Design the insulating housing for one 4 mm² screw terminal at a 420 V row's right end. Datum: screw axis and ledge top.

- Ledge: face 6.8 mm behind the axis, 10 mm high. Its pocket, centred 9.25 mm behind, narrows from 6 × 2.9 to 4.6 × 2.7 mm, with shoulders beneath.
- Left neighbour, pitch 7.5 mm: dovetail groove at +8.8 mm, 2.3 mm wide, 0.7 mm deep, open rearward.
- Copper bar, already soldered: blade 3.2 × 1.5 mm, top at +0.2; leg 5 mm wide, back 5.6 mm behind, shoulders at −2.8, right-hand barb 0.55 mm at −6; tail to −9.2.
- Cage on the bar: 5.5 mm square, −6.45 to +2.65, rises 4 mm without turning. Its front guard reaches −10.35.
- M3 screw, captive: head 4.3 × 2 mm, underside at +8.2.

The screwdriver pushes with 50 N, the wire pulls forward with 60 N. Keep out a 12 mm finger. 20,000 a year.

Bar and cage already stand in place, so the hollow opens downward and the housing is pushed over them. Injection-moulded PA6 V0 gives catches that flex and is flame retardant.

The body is 7.4 mm wide for the 7.5 mm pitch. That leaves walls of at least 0.6 mm beside the cage room, which stops the cage from turning. A window catches the bar's barb.

The foot fills the pocket, and its barbs hold 0.55 mm a side. A 1.8 mm split lets them close by 1.1 mm on the way in. A dovetail key ties the housing to its neighbour, because a single narrow foot resists tipping poorly. The key slides into its groove from behind first, and the two housings are then pushed down together.

The screw's head rests on a seat of 6 mm², so the push gives 8 MPa there. In the 2.8 mm bridge over the ledge it gives at most 50 × 6.8 / (7.3 × 2.8² / 6) = 36 MPa. Nibs 4 mm apart keep the head in.

The wire funnel is 4.2 mm wide and the screw bore 4.5 mm, both far too narrow for the finger.

CAD program (build123d, mm):

```python
"""Single housing."""

from math import radians, tan
from build123d import *

UP = (Align.CENTER, Align.CENTER, Align.MIN)
DRAFT = 0.5
SLOPE = tan(radians(DRAFT))
STACK = 65
FACE = STACK / 2
PITCH = 7.5
LEDGE_Y, LEDGE_H = FACE + 5.7, 10
POCKET_Y, POCKET_W, POCKET_NECK, POCKET_T = FACE + 3.25, 6, 4.6, 2.9
SCREW_Y = FACE + 12.5
FRONT, BACK, BRIM = -6.5, SCREW_Y - LEDGE_Y - 0.15, 9.6
SIDE_PLAY, PLUG_PLAY, CATCH_PLAY = 0.05, 0.1, 0.2
SKIRT, HEEL, SHOULDER, EAVE, TOP = -15.5, -11, 8.5, 10.5, 13.5
SKIRT_T, INSTEP, BRIDGE, EDGE_R = 1.2, (1.5, -12.2), 2.8, 0.8
TOWER_D, HEAD_BORE = 6.4, 4.5
SHANK_BORE, NIB_GAP, NIB_LEVELS = 3.3, 4, (10.7, 12.9)
ENTRY_W, ENTRY_H, ENTRY_Z = 4.2, 8.8, -2
WELL_W, WELL_L, WELL_Y, WELL_DEPTH = 4.4, 2.8, 4.4, 5.5
ROOM_W, ROOM_L, ROOF, SOLDER_ROOF, RAMP = 6.1, 6.2, 7, -6.7, 2.2
BARB, LEAD_IN, SPLIT_W, SPLIT_Z = 0.65, 2.2, 1.8, -3
PLUG_FRONT, PLUG_BACK = SCREW_Y - POCKET_Y - POCKET_T / 2 + PLUG_PLAY, SCREW_Y - POCKET_Y + POCKET_T / 2 - PLUG_PLAY
DOVETAIL_W, DOVETAIL_H, DOVETAIL_L, DOVETAIL_Z = 2, 0.7, 3, 8.8
BAR_T = 1.5
BAR_W = 5
BLADE_W = 3.2
BAR_BARB = 0.55
BAR_TOP, BAR_BACK, BAR_SHOULDER, BAR_CATCH, BARB_L = 0.2, 5.6, -2.8, -6, 1.4
CAGE_W = 5.5
CAGE_L = 5.5
CAGE_T = 1
OPENING = 4
CORNER_GAP = 0.15  # the blade stops in the cage's bends
CAGE_FLOOR = BAR_TOP - BAR_T - OPENING - CORNER_GAP
GUARD_W = 2.4
GUARD_Y = -3.8
SCREW_L = 8
HEAD_SEAT = BAR_TOP + SCREW_L


def pole_room():
    """The hollow of one pole, open downward."""
    groove = BAR_BACK + 0.2
    with BuildPart() as room:
        for width, front, back, roof in ((ROOM_W, FRONT + SKIRT_T, BAR_BACK - 1, SOLDER_ROOF),  # solder tail
                                         (ROOM_W, -ROOM_L / 2, ROOM_L / 2, ROOF),  # cage
                                         (GUARD_W + 0.7, GUARD_Y - CAGE_T / 2 - 0.4, 0, CAGE_FLOOR),  # its guard
                                         (BLADE_W + 0.7, 0, groove, ROOF),  # blade
                                         (BAR_W + 0.4, groove - BAR_T - 0.4, groove, BAR_SHOULDER)):  # the bar's leg
            with BuildSketch(Plane.XY.offset(SKIRT)):
                with Locations((0, (front + back) / 2)):
                    Rectangle(width, back - front)
            extrude(amount=roof - SKIRT, taper=DRAFT)
            if roof == SOLDER_ROOF:  # a ramp leads the cage in
                chamfer(room.edges().group_by(Axis.Z)[-1].sort_by(Axis.Y)[0], RAMP)
    return room.part


def barb_window():
    """For the bar's barb. One a pole, so that the windows of neighbours lie a pitch apart."""
    with BuildPart() as window:
        with Locations((BAR_W / 2 + 0.1, BAR_BACK - BAR_T - 0.1, BAR_CATCH - CATCH_PLAY)):
            Box(BAR_BARB, LEDGE_H, BARB_L + 2 * CATCH_PLAY, align=Align.MIN)
    return window.part


def housing_plan(poles):
    right = [(poles * PITCH / 2 - SIDE_PLAY - abs(y) * SLOPE, y) for y in (FRONT, 0, PLUG_BACK)]
    return right + [(-x, y) for x, y in right[::-1]]


def housing(poles):
    room, window = pole_room(), barb_window()
    root, neck, catch = POCKET_W / 2 - PLUG_PLAY, POCKET_NECK / 2 - PLUG_PLAY, -LEDGE_H - CATCH_PLAY
    tip = catch - LEAD_IN
    with BuildPart() as plug:  # fills the ledge's pocket to its end; the barbs face sideways, so that tipping frees neither
        with BuildSketch(Plane.YZ):
            Polygon((PLUG_FRONT, 0), (PLUG_FRONT - tip * SLOPE, tip), (PLUG_BACK + tip * SLOPE, tip), (PLUG_BACK, 0), align=None)
        extrude(amount=root, both=True)
        with BuildSketch(Plane.XZ):
            Polygon((0, 0), (0, tip), (neck - 0.3, tip), (neck + BARB, catch - 0.5), (neck + BARB, catch), (neck, catch), (root, 0), align=None)
            mirror(about=Plane.YZ)
            SlotCenterPoint((0, tip), (0, SPLIT_Z), SPLIT_W, mode=Mode.SUBTRACT)
        extrude(amount=-PLUG_BACK, mode=Mode.INTERSECT)
    with BuildPart() as entry:  # funnel for the wire
        with BuildSketch(Plane.XZ.offset(-FRONT)):
            with Locations((0, ENTRY_Z)):
                Rectangle(ENTRY_W, ENTRY_H)
        with BuildSketch(Plane.XZ.offset(CAGE_L / 2)):
            with Locations((0, CAGE_FLOOR + OPENING / 2)):
                Rectangle(CAGE_W - 2 * CAGE_T, OPENING)
        loft()
    # The seat takes the screwdriver's push. Turned on past open, the head passes the lower nibs, and the thread runs out under the upper ones.
    with BuildPart() as bore:
        with Locations((0, 0, ROOF)):
            Cylinder(SHANK_BORE / 2, HEAD_SEAT - ROOF, align=UP)
        with Locations((0, 0, HEAD_SEAT)):
            Cylinder(HEAD_BORE / 2, TOP - HEAD_SEAT, align=UP)
        with BuildSketch(Plane.YZ):
            for z in NIB_LEVELS:
                Polygon((HEAD_BORE / 2, z - 0.3), (HEAD_BORE / 2, z + 0.6), (NIB_GAP / 2, z), align=None)
            mirror(about=Plane.YZ)
        extrude(amount=HEAD_BORE, both=True, mode=Mode.SUBTRACT)
    with BuildPart() as block:
        with BuildSketch(Plane.YZ) as side:
            rounded = (BACK, BRIDGE + 0.1), (BRIM, TOP), (FRONT, SHOULDER)
            Polygon((FRONT, SKIRT), (FRONT + SKIRT_T, SKIRT), INSTEP, (BACK - 0.1, HEEL), (BACK, 0), (PLUG_BACK, 0), (PLUG_BACK, BRIDGE), rounded[0],
                    (BACK, EAVE), (BRIM, EAVE + 0.1), rounded[1], (0, TOP), (0, SHOULDER + 0.1), rounded[2], align=None)
            fillet([side.vertices().sort_by_distance(corner)[0] for corner in rounded], EDGE_R)
        extrude(amount=poles * PITCH, both=True)
        with BuildSketch(Plane.XY.offset(SKIRT)):
            Polygon(*housing_plan(poles), align=None)
        extrude(amount=TOP - SKIRT, mode=Mode.INTERSECT)
        with GridLocations(PITCH, 0, poles, 1):
            with Locations((0, 0, SHOULDER)):
                Cylinder(TOWER_D / 2, TOP - SHOULDER, align=UP)
            for hollow in (bore.part, room, entry.part, window):
                add(hollow, mode=Mode.SUBTRACT)
            add(plug.part)
        with BuildSketch(Plane.XY.offset(TOP)):  # wells for marker tags
            with Locations((0, WELL_Y)), GridLocations(PITCH, 0, poles, 1):
                Rectangle(WELL_W, WELL_L)
        extrude(amount=-WELL_DEPTH, taper=1, mode=Mode.SUBTRACT)
    return block.part


def dovetail(x, play):
    """Section of the key that ties the single housing to its left neighbour, at their joint."""
    with BuildSketch() as section:
        with Locations((x - DOVETAIL_H - play, DOVETAIL_Z)):
            Trapezoid(DOVETAIL_W + 3 * play, DOVETAIL_H + play + 2 * SIDE_PLAY, 60, rotation=-90, align=(Align.CENTER, Align.MIN))
    return section.sketch


body, key = housing(1), dovetail(-PITCH / 2, 0)
with BuildPart() as block:
    add(body)
    with BuildSketch(Plane.XZ):
        add(key)
    extrude(amount=-DOVETAIL_L)

result = block.part
```
